We need a cover for the rear of a robot's wrist joint. Fitters remove it to reach the drive board and to free the brake by hand.

Take the joint's axis as z, with the side port on +x. The housing's rim is Ø77 and lies in a plane tilted 21.5°, which crosses the axis at z = 24.5 and is highest at the port. A foam gasket, 3 mm thick and 3 mm wide, is glued into the cover and has to be squeezed to 2 mm. Three posts with M3 threads end at z = 50.4, on a 30 mm radius at 60°, 180° and 300°; M3×8 button-head screws go into them. The tallest rigid part inside is a solenoid's tail, Ø3, which rises to z = 52.6 at x = −21.

People touch and bump the arm, and it is splashed (IP54). Make 12,000 a year.

At 12,000 a year an injection mould pays, and PC-ABS is tough enough for knocks. The dome's wall is 2 mm, and 0.5 mm more at a step above the rim, with 3° of draft outside and a 9 mm round at the top edge, where people touch it.

The top lies at z = 57, so its inside at 55 clears the solenoid's tail by 2.4 mm. Three notches drop the screw seats to the posts: the underside rests on them at z = 50.4, and the heads sit below the top. The posts act as stops, so the screws cannot crush the gasket beyond its 2 mm.

A slanted rim would let the cap slide downhill, away from the port, as it is tightened. The screws stop that: their Ø3.4 holes leave them 0.2 mm of play. A skirt with 0.3 mm of play laps over the housing and keeps the cap from shifting sideways or uphill while the screws are put in; downhill it has next to nothing to catch on. The skirt is nearly 3 mm deep opposite the port and runs out at the port, where the housing's neck is in the way. Two shallow ribs run down the long side.

CAD program (CadQuery, mm):

```python
"""Small cap."""

import math
import cadquery as cq

DRAFT = math.tan(math.radians(1))
CLEARANCE = {2: 2.4, 2.5: 2.7, 3: 3.4, 4: 4.5, 6: 6.6, 8: 8.5}


class SMALL:
    r = 38.5
    rim = 24.5
    slant = 21.5
    cap_top = 57
    cap_wall = 2
    cap_draft = 3
    cap_round = 9
    post_circle = 30
    posts = (60, 180, 300)
    cap_ribs = (170, 190)
    gear_face = -24.5
    stack = 13
    winding = 4
    coil_start = 6.5
    bearing_width = 5
    top_post = 11


class POST:
    thread = 3
    lower = 16
    middle = 10


BOARD = 1.6


class MEANDER:
    sheet = 0.8


GASKET = 2


class BEAD:  # its skirt laps over the housing, and runs out at the port
    out = 1.8
    height = 1.8
    edge = 0.8
    play = 0.3
    slant = 23.5
    step = 0.5
    step_height = 4


CAP_NOTCH = 3.6


class CAP_RIB:
    width = 2.4
    height = 0.9


# the stack of the joint, from the gear to the cap
j = SMALL
j.stack_start = j.gear_face + j.coil_start + j.winding
j.rear_bearing = j.stack_start + j.stack + j.winding + 1
j.carrier_top = j.rear_bearing + j.bearing_width + 2
j.board = j.carrier_top + POST.lower
j.plate = j.board + BOARD + POST.middle
j.cap_seat = j.plate + MEANDER.sheet + j.top_post


def turned(r, top_r, top, rounding):
    """A round piece that stands on the origin, with its upper edge rounded."""
    lean = math.atan2(r - top_r, top)
    setback = rounding * math.tan((math.pi / 2 - lean) / 2)
    return (
        cq.Workplane("XZ")
        .lineTo(r, 0)
        .lineTo(top_r + setback * math.sin(lean), top - setback * math.cos(lean))
        .tangentArcPoint((top_r - setback, top), relative=False)
        .lineTo(0, top)
        .close()
        .revolve(360, (0, 0, 0), (0, 1, 0))
    )


def space_above(z, slant, offset=0):
    """All that lies above a slanted plane through the axis at z."""
    plane = cq.Plane(cq.Location((0, 0, z), (0, -slant, 0)))
    return cq.Workplane(plane).workplane(offset=offset).rect(400, 400).extrude(200)


def above_rim(above=0):
    """The slanted face on which the cap sits; it is highest at the port."""
    return space_above(j.rim, j.slant, above)


def above_skirt(above=0):
    """The cap's lower edge."""
    rise = math.tan(math.radians(BEAD.slant)) - math.tan(math.radians(j.slant))
    return space_above(j.rim + BEAD.play - j.r * rise, BEAD.slant, above)


def cap_radius(z):
    lowest = j.rim - j.r * math.tan(math.radians(j.slant))
    return j.r + 0.5 - (z - lowest) * math.tan(math.radians(j.cap_draft))


def cap_dome(inset):
    """The cap's outside, or with an inset of one wall its inside, with the notches for the screws."""
    top, floor = j.cap_top - inset, j.cap_seat + j.cap_wall - inset
    width = 2 * (CAP_NOTCH + inset)
    notches = (
        cq.Workplane("XY", origin=(0, 0, floor))
        .polarArray(j.post_circle + 10, j.posts[0], 360, len(j.posts))
        .slot2D(20 + width, width)
        .extrude(top - floor + 1, taper=-2)
    )
    return (
        turned(cap_radius(0) - inset, cap_radius(top) - inset, top, j.cap_round - inset)
        .cut(notches)
        .intersect(above_rim(GASKET))
    )


def rim_cone(r):
    """A cone with draft that meets the slanted rim at the radius r all round."""
    shift = r * DRAFT * math.tan(math.radians(j.slant))
    return (
        cq.Workplane("XZ")
        .polyline([(0, 0), (r + DRAFT * j.rim, 0), (r - DRAFT * j.r, j.rim + j.r), (0, j.rim + j.r)])
        .close()
        .revolve(360, (0, 0, 0), (0, 1, 0))
        .translate((shift, 0, 0))
    )


def cap_rib(angle):
    """It stands on the bead, and runs out into the dome's round."""
    half, top = CAP_RIB.width / 2, j.cap_top - j.cap_round
    return (
        turned(half, half, top, half - 0.1)
        .rotate((0, 0, 0), (0, 1, 0), j.cap_draft)
        .translate((-(cap_radius(0) + CAP_RIB.height - half), 0, 0))
        .rotate((0, 0, 0), (0, 0, 1), angle + 180)
        .intersect(above_rim(GASKET + BEAD.height / 2))
    )


def cap_outside():
    """The dome, with a step and a bead round its rim; on the wrists two ribs run down its long side."""
    bead = (
        rim_cone(j.r + BEAD.out)
        .cut(above_rim(GASKET + BEAD.height))
        .edges("%ELLIPSE")
        .fillet(BEAD.edge)
        .intersect(above_skirt())
    )
    top = j.cap_top - BEAD.step
    step = (
        turned(cap_radius(0) + BEAD.step, cap_radius(top) + BEAD.step, top, j.cap_round)
        .cut(above_rim(GASKET + BEAD.height + BEAD.step_height))
        .intersect(above_rim(GASKET + BEAD.height / 2))
        .cut(space_above(j.cap_seat, 0))
    )
    outside = bead.union(step).union(cap_dome(0))
    for angle in j.cap_ribs:
        outside = outside.union(cap_rib(angle))
    return outside


def cap_inside():
    """The hollow, and the recess in which the gasket sticks and which laps over the housing's rim."""
    recess = rim_cone(j.r + BEAD.play).cut(above_rim(GASKET)).intersect(above_skirt(-1))
    return recess.union(cap_dome(j.cap_wall))


screw_holes = (
    cq.Workplane("XY", origin=(0, 0, j.cap_seat))
    .polarArray(j.post_circle, j.posts[0], 360, len(j.posts))
    .circle(CLEARANCE[POST.thread] / 2)
    .extrude(j.cap_wall)
)

result = cap_outside().cut(cap_inside()).cut(screw_holes)
```
